This cover closes the front of a hinge at the top of a worn frame, behind the right shoulder. It is also where the harness hooks on.

Origin at the centre of a 40 x 2 mm leaf that enters from below; x toward the spine, y up, z forward.
- Hinge block: front face at z = 20.3, lugs out to x = -22.5. Threads in that face: M4 at (3, 53), M3 at (-16, 1.5).
- Rear cover: meets yours at z = 1, on an outline 50 mm wide from y = -6 to 63. It has a boss for a 2.9 x 16 mm thread-forming screw at (14, 38), 6.8 mm deep.
- A link swings through the outer side, from y = 10 to 41 and up to z = 17.6.
- Harness clip: 3 mm thick with a 6.8 mm eye. It must turn freely in front of (3, 53), and snap off over a 7.6 mm screw head.

The clip pulls with about 25 N. Site knocks, -20 to +40 °C. 1,000 a year.

The harness pull should end in the metal block, not in a plastic shell. So the clip turns on a short hollow neck, 6.4 mm across, and an M4 screw runs through the neck into the block. The neck is 3.1 mm long for a 3 mm clip, so the screw can bear on it while the clip stays free. It can't be fully tight, though. Round the 4.3 mm hole the neck is a plastic ring of only 17.6 mm². At the usual 2 N m an M4 screw presses on it with about 2.5 kN, or 140 MPa, and moist PA6-GF30 bears only about 100. So tighten this screw to 0.6 N m, which gives about 43 MPa, and secure it with thread lock. A wider base holds the clip 2.3 mm off the front face.

The rest is a deep box in PA6-GF30 V0, injection moulded, with 2 mm sides and a 2.2 mm front that rests on the block. One degree of draft lets it off the core. The outer wall is open where the link swings, and the lower edge where the leaf enters.

An M3 screw holds the bottom corner. The screw for the rear cover sits in a deep well, with its seat at z = 11. From the front face a 16 mm screw wouldn't reach the rear boss; from there it grips about 6 mm.

The model, in build123d:

```python
"""Right hinge cover."""

from functools import cache
from math import copysign, radians, sin, tan
from build123d import *

DRAFT = 1
WALL = 2.2


def rect(x0, x1, y0, y1, r=0):
    return [(x0, y0, r), (x1, y0, r), (x1, y1, r), (x0, y1, r)]


def inset(corners, by):
    """The outline drawn in all round; outer corners tighten and inner ones open."""
    points = [Vector(c[0], c[1]) for c in corners]
    hand = copysign(1, sum(a.cross(b).Z for a, b in zip(points, points[1:] + points[:1])))
    out = []
    for k, (point, corner) in enumerate(zip(points, corners)):
        a, b = (point - points[k - 1]).normalized(), (points[(k + 1) % len(points)] - point).normalized()
        to = point + Vector(0, 0, hand).cross(a + b) * (by / (1 + a.dot(b)))
        r = corner[2] if len(corner) > 2 else 0
        out.append((to.X, to.Y, r and max(r - by * copysign(1, hand * a.cross(b).Z), 0.3)))
    return out


def outline(corners):
    """The face inside corners (x, y[, radius])."""
    points, turns = [Vector(c[0], c[1]) for c in corners], []
    for k, (point, corner) in enumerate(zip(points, corners)):
        a, b = (points[k - 1] - point).normalized(), (points[(k + 1) % len(points)] - point).normalized()
        r, half = corner[2] if len(corner) > 2 else 0, radians(a.get_angle(b)) / 2
        turns.append([point + a * (r / tan(half)), point + (a + b).normalized() * (r / sin(half) - r), point + b * (r / tan(half))] if r else [point])
    edges = []
    for this, after in zip(turns, turns[1:] + turns[:1]):
        edges += [Edge.make_three_point_arc(*this)] if len(this) > 1 else []
        edges += [Edge.make_line(this[-1], after[0])] if (after[0] - this[-1]).length > 1e-6 else []
    return Face(Wire(edges))


def drafted(corners, z0, z1, edge=0, draft=DRAFT):
    """The outline at z0, drawn in by the draft up to z1, with a bevel of size edge at that end."""
    slope, way = tan(radians(draft)), copysign(1, z1 - z0)
    levels = [(z0, 0), (z1 - way * edge, (abs(z1 - z0) - edge) * slope)] + [(z1, abs(z1 - z0) * slope + edge)] * bool(edge)
    return Solid.make_loft([Pos(0, 0, z) * outline(inset(corners, by)).outer_wire() for z, by in levels], ruled=True)


def prism(corners, z0, z1):
    return Solid.extrude(Pos(0, 0, z0) * outline(corners), (0, 0, z1 - z0))


def peg(x, y, d, z0, z1, draft=DRAFT):
    """A round boss or core pin, d across at z0 and drawn in toward z1; with no draft, a plain cylinder."""
    at, high = Plane((x, y, z0), z_dir=(0, 0, z1 - z0)), abs(z1 - z0)
    return Solid.make_cone(d / 2, d / 2 - high * tan(radians(draft)), high, at) if draft else Solid.make_cylinder(d / 2, high, at)


def cut(*solids):
    add(list(solids), mode=Mode.SUBTRACT)


LEAF_WIDE = 40
LEAF_THICK = 2
BLOCK_FRONT = 20.3
HEAD_OUTLINE = [(-25, -6, 3), (25, -6, 3), (25, 63, 18), (-25, 63, 13)]
HEAD_WALL = 2
HEAD_WINDOW = rect(21, 27, 10, 41)
STUD, STUD_BASE, STUD_NECK_D = (-3, 53), 2.3, 6.4
CLIP_THICK = 3
HEAD_SCREW, HEAD_JOIN, HEAD_JOIN_SEAT = (16, 1.5), (-14, 38), 11
TAPPING_D = 2.9
BOSS_D = 6.4
WELL_D = 6.2
CLEAR = {2.9: 3.2, 3: 3.4, 4: 4.5}
HEAD_FRONT = BLOCK_FRONT + WALL


def clearances(points, d, z0, z1):
    cut(*(peg(x, y, CLEAR[d], z0, z1, 0) for x, y in points))


def well(x, y, face, seat):
    """The recess for a screw's head."""
    return peg(x, y, WELL_D + 2 * abs(face - seat) * tan(radians(DRAFT)), face + copysign(1, face - seat), seat)


BLOCK_BACK = LEAF_THICK / 2


def head_window(z):
    return drafted(HEAD_WINDOW, BLOCK_BACK, z)


def leaf_mouth():
    return prism(rect(-LEAF_WIDE / 2 - 0.4, LEAF_WIDE / 2 + 0.4, -7, -3), BLOCK_BACK + 0.4, -BLOCK_BACK - 0.4)


HEAD_WINDOW_Z = (-5.2, 17.6)
STUD_TOP = HEAD_FRONT + STUD_BASE + CLIP_THICK + 0.1


@cache
def make_left_hinge_cover():
    with BuildPart() as cover:
        add(drafted(HEAD_OUTLINE, BLOCK_BACK, HEAD_FRONT, 2.2))
        cut(drafted(inset(HEAD_OUTLINE, HEAD_WALL), BLOCK_BACK, BLOCK_FRONT), head_window(HEAD_WINDOW_Z[1]), leaf_mouth())
        add([peg(*STUD, 9.5, HEAD_FRONT, HEAD_FRONT + STUD_BASE), peg(*STUD, STUD_NECK_D, HEAD_FRONT + STUD_BASE, STUD_TOP, 0)])  # the harness clip hangs here
        add([peg(*HEAD_JOIN, WELL_D + 3.8, BLOCK_FRONT + 0.3, HEAD_JOIN_SEAT - 2), peg(*HEAD_JOIN, BOSS_D, HEAD_JOIN_SEAT, BLOCK_BACK)])
        cut(well(*HEAD_JOIN, HEAD_FRONT, HEAD_JOIN_SEAT), peg(*STUD, 4.3, BLOCK_FRONT, STUD_TOP, 0))
        clearances([HEAD_JOIN], TAPPING_D, BLOCK_BACK, HEAD_FRONT)
        clearances([HEAD_SCREW], 3, BLOCK_FRONT, HEAD_FRONT)
    return cover.part


part = make_left_hinge_cover()

with BuildPart() as piece:
    add(part.mirror(Plane.YZ))

result = piece.part
```
